- Holds the nylon sleeve that stops a table's lift hinge in its open position.
- It sits on a 3 mm steel arm with a 6.2 mm hole, on the side toward the wall. That face of the arm is 12.5 mm from the wall.
- Sleeve: 14 mm outside, 8.2 mm bore, 4.5 mm long, lying against the arm and free to turn.
- The sleeve strikes the edge of a 2 mm steel lug, 8 to 10 mm from the wall, with up to 420 N.
- As the hinge folds, the pin passes over screw heads that stand 4.9 mm off the wall. Arms may tilt a little under a side push.
- On the arm's other side there are 5 mm up to a gas spring.
- Two per table, 40,000 a year, fitted for life.

Height is what is scarce here. Between the arm and the screw heads there are 7.6 mm, and the sleeve takes 4.5 of them. The shoulder is 4.6 mm long, so the sleeve can turn, and the head is only 1.5 mm high. That leaves 1.5 mm above the screws for a tilting arm.

The shoulder is 8 mm thick in the 8.2 mm bore. A 12 mm head keeps the sleeve on and stays inside its 14 mm outline, so only nylon meets the lug.

The lug pushes 3.5 mm from the arm's face. On the 6 mm tail, this is 420 x 3.5 = 1,470 Nmm, or about 70 MPa, well within C10C steel. The tail is riveted over to 8.5 x 1.5 mm, which fits the room behind the arm. A stepped round pin like this is cold headed in one piece, and then zinc plated and passivated black.

The part in OpenSCAD (millimetres):

```openscad
// Stop pin.

$fn = 96;

ARM_T = 3;
STOP_SHOULDER = 4.6;
STOP_HEAD = 12;
STOP_HEAD_H = 1.5;
TAIL_D = 6;
SET_D = 8.5;
SET_H = 1.5;
STUD_D = 8;

// Half profile of cylinders [diameter, length] one on another, from z upward.
module stack(z, steps, i = 0) {
    if (i < len(steps)) {
        d = steps[i][0];
        length = steps[i][1];
        translate([0, z]) square([d / 2, length]);
        stack(z + length, steps, i + 1);
    }
}

// Half profile of a shank through the sheet under z = 0: with its set head, or with the plain length that forms it.
module tail(grip, riveted) {
    end = riveted ? [SET_D, SET_H] : [TAIL_D, SET_H * pow(SET_D / TAIL_D, 2)];
    stack(-grip - end[1], [end, [TAIL_D, grip]]);
}

riveted = true;

rotate_extrude() {
    tail(ARM_T, riveted);
    stack(0, [[STUD_D, STOP_SHOULDER], [STOP_HEAD, STOP_HEAD_H]]);
}
```
